The link between a driven lift block and the yoke of a comb carrier, in a laboratory instrument; 300 a year.

- Datum: the lift block's front face, z = 0 at its lower edge, x = 0 at the carriage's middle. The face spans x = -15.5 to 16 and is 35 mm high.
- Block: M3 threads at x = -9 and 3, z = 8. Dowels, 3 mm, stand out of it at (-11, 15.5) and (12, 4).
- Yoke, in front: it covers z = 17.5 to 40. M4 screws come through it at (±9.5, 30.5) and (0, 25), reaching 6 mm past its back. It has slip-fit dowel seats at (±12, 22).
- At the bottom of the stroke a seal lies below: stay above z = -14.5.
- A stalled drive can load the carrier with 120 N up or down, as far as 94 mm in front of the block.
- The chamber is wiped with ethanol.

Two hole patterns have to agree across one plate, so I mill it from 6061, ream both pairs of dowel seats and anodise it. It is 7 mm thick, enough for the 6 mm that the yoke's M4 screws reach. Their threads go right through.

The M3 screws enter from the front at z = 8, where their heads clear the yoke's lower edge. That low place makes a downward pull the worst case. The plate then pivots on the block's bottom edge: 120 N x 94 mm / 8 mm = 1,410 N, or 705 N a screw. In an M3 thread that is about 140 MPa, which a stainless screw carries.

The block's dowels enter as a slip fit, and the yoke's are pressed in here. So the yoke comes off and returns to the same place.

The plate is 47 mm wide and ends at z = -14, half a millimetre inside the limit. Its right side stands higher than the rest.

CAD program (FreeCAD, mm):

```python
"""Comb slide. The lift block's lower edge, z = 0 in the brief, lies at z = 174 here; its front face is at y = 146 and looks toward -Y."""

import FreeCAD as App
import Part
from FreeCAD import Vector

DECK = 102
COMB_TOP = 214
YOKE_Y = 131
YOKE_T = 8
SLIDE_T = 7
SLIDE_X = (-17, 30)
SLIDE_Y = YOKE_Y + YOKE_T
COMB_STOP = 56.5
LIFT_Z = 174
DOWEL_D, DOWEL_L, TIGHT, SLIP = 3, 8, 2.98, 3.02
CLEARANCE = {3: 3.4}


def bore(x, z, d, depth=SLIDE_T + 1):
    """A hole from the back face, right through unless a depth is given."""
    return Part.makeCylinder(d / 2, depth, Vector(x, SLIDE_Y + SLIDE_T, z), Vector(0, -1, 0))


def ream(x, z, d, through=False):
    """A dowel's seat: tight behind the joint, or a slip fit before it."""
    if through:
        return [bore(x, z, d)]
    return [bore(x, z, d, DOWEL_L / 2 + 0.2), bore(x, z, DOWEL_D - 0.2, DOWEL_L / 2 + 0.8)]


def round_corners(shape, corners, radius):
    """Fillets the edges along Y at the given corners (x, z)."""
    middles = [Vector(x, SLIDE_Y + SLIDE_T / 2, z) for x, z in corners]
    edges = [e for e in shape.Edges if any(e.CenterOfMass.distanceToPoint(m) < 0.01 for m in middles)]
    return shape.makeFillet(radius, edges)


left, right = SLIDE_X
low = DECK + COMB_STOP + 1.5

corners = [(left, low), (right, low), (right, 220.5), (15, 220.5), (15, COMB_TOP - 1), (left, COMB_TOP - 1)]
points = [Vector(x, SLIDE_Y, z) for x, z in corners]
slide = Part.Face(Part.makePolygon(points + points[:1])).extrude(Vector(0, SLIDE_T, 0))
slide = round_corners(slide, corners[4:5], 3.5)
slide = round_corners(slide, corners[:4] + corners[5:], 2)

holes = []

# Slide dowels
for x, z in ((-11, 15.5), (12, 4)):
    holes += ream(x, LIFT_Z + z, SLIP)

# Yoke dowels
for x in (-12, 12):
    holes += ream(x, COMB_TOP - 18, TIGHT, through=True)

# Yoke screws, tapped M4
for x, z in ((-9.5, 9.5), (0, 15), (9.5, 9.5)):
    holes.append(bore(x, COMB_TOP - z, 4))

# Slide screws
for x in (-9, 3):
    holes.append(bore(x, LIFT_Z + 8, CLEARANCE[3]))

result = slide.cut(holes)
Part.show(result)
```
